- Job: a three-cornered crank that turns freely at a robot's elbow and passes the levelling moment from a rear rod to a front rod.
- Datum: elbow axis, with z = 0 on the arm's cover face, pointing outward. Angles are counted from the rearward level line, upward.
- Hub: two taper roller bearings, 125 mm outside, between z = 19 and 79.5, their outer rings between 24.25 and 74.25; a 100 mm seal at z = 7 to 17; cap face at z = 98 with four M6 screws on a 150 mm circle.
- Rear pin: 650 mm out at 22°, on a face at z = 67 looking outward. Its rod pulls or pushes 5.3 kN at z = 107.
- Front pin: 410 mm out at 140°, on a face at z = 12 looking inward. Its rod carries 5.8 kN at z = −28.
- Both pins: 40 mm spigot 18 mm deep, M16 bolt.
- A hose clamp sits outside the front pin at z = 67, on two M6 screws 96 mm apart on a level line.
- Apart from the front pin's boss and the hub, stay 10 mm clear of z = 0.
- It rides on the arm, so weight counts. 400 a year, no permanent moulds.

Weight at the elbow loads the shoulder, so I choose aluminium A356. Sand casting gives hub, bosses and ribs in one piece without a permanent mould.

The body lies between z = 16 and 63. It is a tray: a 24 mm floor with a rim 20 mm wide and 47 mm deep. Two of its three edges curve inward, where metal would do little.

The rods pull beside the plate, not in it. At the rear pin 5.3 kN acts 73 mm from the section's centre. That gives 0.39 kN·m and, in a section as narrow as at the pin, about 21 MPa.

- **Hub:** 190 mm across at its widest, cored, then bored from the cap's side so that seal and bearings share one axis.
- **Pin bosses:** 90 mm across, one facing out and one in, as the rods lie on opposite sides.
- **Clamp boss:** it stands on the back of the front pin's boss.

Three 8 mm holes hold the plate down for milling.

The part in CadQuery (millimetres):

```python
"""Elbow plate. Here z runs outward from the arm's middle plane, so the brief's z = 0, the cover face, is z = 228."""

import math
import cadquery as cq


def polar(radius, angle, centre=(0, 0)):
    return (centre[0] + radius * math.cos(math.radians(angle)), centre[1] + radius * math.sin(math.radians(angle)))


PITCH = {3: 0.5, 4: 0.7, 5: 0.8, 6: 1, 8: 1.25, 10: 1.5, 12: 1.75, 16: 2, 20: 2.5, 24: 3}
DRILL_POINT = 140
LEAD_IN = 0.8
EDGE_BREAK = 1  # the chamfer on cut edges that a hand meets
DRAFT = 1.5
STOCK = 4
REAR_CRANK = polar(650, 22)  # elbow axis to the rear pin
FRONT_CRANK = polar(410, 140)  # elbow axis to the front pin
ROD_BORE, ROD_BOLT = 40, 16  # bearing 30208
ELBOW_CUP_OD, ELBOW_BEARING_WIDTH, ELBOW_CUP_WIDTH = 125, 26.25, 21  # bearing 30214
ELBOW_SEAL_OD, ELBOW_SEAL_WIDTH = 100, 10
ELBOW_SHOULDER, ELBOW_END, ELBOW_CAP_CIRCLE = 19, 98, 150  # its load centres lie 60 apart, to hold the plate against the rods, of which the front one alone tilts it with 450 N m
EYE_GAP = 5
PIN_SEAT = 20
SEAL_Z = 7
SEAL_SHOULDER = 3
CUP_FRONT = 3.5  # how wide a shoulder may bear on the front end of an outer ring
CAP_SCREW = 6
COVER_FACE = 228
ELBOW_PLATE_RIM = [(0, 0, 104), (470, -400, -500), (*REAR_CRANK, 56), (90, 660, -500), (*FRONT_CRANK, 56)]
PLATE_MID, PLATE_INNER, PLATE_OUTER, PLATE_RIB = 262, 240, 295, 20
PLATE_HUB_R, PLATE_BOSS_R = 95, 45
PLATE_CLAMP, PLATE_CLAMP_ANGLE = FRONT_CRANK, 90
CLAMP_SCREWS = [(0, -48), (0, 48)]
CLAMP_BOSS, CLAMP_BOSS_R = (48, 128), 22
PLATE_HUB_FACE = COVER_FACE + ELBOW_END

SLOPE = math.tan(math.radians(DRAFT))
BEVEL_DEPTH = EDGE_BREAK / (1 - SLOPE)  # how far down a drafted side the 45 degree chamfer reaches


def rim(circles, z, inset=0):
    """The outline that runs anticlockwise round circles (x, y, radius); a negative radius makes a hollow bend."""
    circles = [(x, y, r - inset) for x, y, r in circles]
    runs = []
    for (ax, ay, ra), (bx, by, rb) in zip(circles, circles[1:] + circles[:1]):
        heading = math.atan2(by - ay, bx - ax) + math.asin((ra - rb) / math.hypot(bx - ax, by - ay))
        u, v = math.sin(heading), -math.cos(heading)
        runs.append(((ax + u * ra, ay + v * ra), (bx + u * rb, by + v * rb)))
    outline = cq.Workplane("XY", origin=(0, 0, z)).moveTo(*runs[0][0])
    for (_, end), (following, _) in zip(runs, runs[1:] + runs[:1]):
        outline = outline.lineTo(*end).tangentArcPoint(following, relative=False)
    return outline.close()


def drafted(outline, height, edge, draft=DRAFT):
    """A cast block that narrows upward, with its far edge rounded."""
    return outline.extrude(height, taper=draft).faces(">Z").edges().fillet(edge)


def spun(points):
    """The solid swept about z by the outline through points (radius, z)."""
    return cq.Workplane("XZ").polyline(points).close().revolve(360, (0, 0, 0), (0, 1, 0))


def round_boss(radius, height):
    """A drafted round boss with a machined face and a broken edge."""
    top = radius - SLOPE * height - EDGE_BREAK
    return spun([(0, 0), (radius, 0), (top + BEVEL_DEPTH, height - BEVEL_DEPTH), (top, height), (0, height)])


def clamp_outline(inset=0):
    return (
        cq.Sketch()
        .rect(CLAMP_BOSS[0] - 2 * inset, CLAMP_BOSS[1] - 2 * inset)
        .vertices()
        .fillet(CLAMP_BOSS_R - inset)
    )


def clamp_boss(height):
    """A drafted oblong boss with a machined face and a broken edge."""
    side = height - BEVEL_DEPTH
    body = cq.Workplane("XY").placeSketch(clamp_outline()).extrude(side, taper=DRAFT)
    bevel = (
        cq.Workplane("XY", origin=(0, 0, side))
        .placeSketch(clamp_outline(SLOPE * side))
        .extrude(BEVEL_DEPTH, taper=45)
    )
    return body.union(bevel)


def tapped_hole(d, depth):
    """A blind tapped hole with its drill point, with z = 0 at its face."""
    r, drilled = (d - PITCH[d]) / 2, depth + 3 * PITCH[d]
    tip = drilled + r / math.tan(math.radians(DRILL_POINT / 2))
    return spun([(0, 0), (d / 2, 0), (d / 2, -depth), (r, -depth), (r, -drilled), (0, -tip)])


def pin_mount(depth):
    """Seat and thread for a pivot pin."""
    r = ROD_BORE / 2
    return spun([
        (0, 0), (r + LEAD_IN, 0), (r, -LEAD_IN), (r, -PIN_SEAT),
        (ROD_BOLT / 2, -PIN_SEAT), (ROD_BOLT / 2, -depth), (0, -depth),
    ])


def eye_bore(width):
    """Bearing seat and seal seat with its shoulder, from the cap's side."""
    cup_r, seal_r = ELBOW_CUP_OD / 2, ELBOW_SEAL_OD / 2
    cup_end = ELBOW_END - ELBOW_SHOULDER - (ELBOW_BEARING_WIDTH - ELBOW_CUP_WIDTH)
    mouth = ELBOW_END - SEAL_Z - ELBOW_SEAL_WIDTH - 1
    seal_end = ELBOW_END - SEAL_Z
    return spun([
        (0, 0), (cup_r + LEAD_IN, 0), (cup_r, -LEAD_IN), (cup_r, -cup_end),
        (cup_r - CUP_FRONT, -cup_end), (cup_r - CUP_FRONT, -mouth),
        (seal_r + LEAD_IN, -mouth), (seal_r, -mouth - LEAD_IN), (seal_r, -seal_end),
        (seal_r - SEAL_SHOULDER, -seal_end), (seal_r - SEAL_SHOULDER, -width - 0.5), (0, -width - 0.5),
    ])


# The ribbed plate, drafted both ways from its parting
top = PLATE_OUTER - STOCK
plate = drafted(rim(ELBOW_PLATE_RIM, PLATE_MID), top - PLATE_MID, 6)
plate = plate.union(
    drafted(rim(ELBOW_PLATE_RIM, PLATE_MID), PLATE_MID - PLATE_INNER - STOCK, 6).mirror("XY", (0, 0, PLATE_MID))
)
plate = plate.cut(
    drafted(rim(ELBOW_PLATE_RIM, top, PLATE_RIB), top - PLATE_MID - 6, 6, 5).mirror("XY", (0, 0, top))
)

# Hub and bosses
plate = (
    plate
    .union(round_boss(PLATE_HUB_R, PLATE_MID - COVER_FACE - EYE_GAP).mirror("XY").translate((0, 0, PLATE_MID)))
    .union(round_boss(PLATE_HUB_R, PLATE_HUB_FACE - PLATE_MID).translate((0, 0, PLATE_MID)))
    .union(round_boss(PLATE_BOSS_R, PLATE_OUTER - PLATE_MID).translate((*REAR_CRANK, PLATE_MID)))
    .union(round_boss(PLATE_BOSS_R, PLATE_MID - PLATE_INNER).mirror("XY").translate((*FRONT_CRANK, PLATE_MID)))
    .union(
        cq.Workplane("XY", origin=(*FRONT_CRANK, PLATE_MID))
        .circle(PLATE_BOSS_R)
        .extrude(top - PLATE_MID, taper=DRAFT)
    )
    .union(
        clamp_boss(PLATE_OUTER - PLATE_MID)
        .rotate((0, 0, 0), (0, 0, 1), PLATE_CLAMP_ANGLE)
        .translate((*PLATE_CLAMP, PLATE_MID))
    )
)

# Elbow eye and its cap screws
plate = plate.cut(eye_bore(ELBOW_END - EYE_GAP).translate((0, 0, PLATE_HUB_FACE)))
for k in range(4):
    spot = polar(ELBOW_CAP_CIRCLE / 2, 45 + 90 * k)
    plate = plate.cut(tapped_hole(CAP_SCREW, 14).translate((*spot, PLATE_HUB_FACE)))

# Pivot pins: the rear one stands on the outer side, the front one on the inner side
pin = pin_mount(PLATE_OUTER - PLATE_INNER + 1)
plate = plate.cut(pin.translate((*REAR_CRANK, PLATE_OUTER)))
plate = plate.cut(pin.mirror("XY").translate((*FRONT_CRANK, PLATE_INNER)))

# Clamp screws
for u, v in CLAMP_SCREWS:
    screw = tapped_hole(6, 13).translate((u, v, 0)).rotate((0, 0, 0), (0, 0, 1), PLATE_CLAMP_ANGLE)
    plate = plate.cut(screw.translate((*PLATE_CLAMP, PLATE_OUTER)))

# Holes by which the casting is screwed down for machining
tooling = (
    cq.Workplane("XY", origin=(0, 0, PLATE_MID + 6))
    .pushPoints([(-180, 160), (120, 125), (380, 175)])
    .circle(8 / 2)
    .extrude(-25)
)
result = plate.cut(tooling)
```
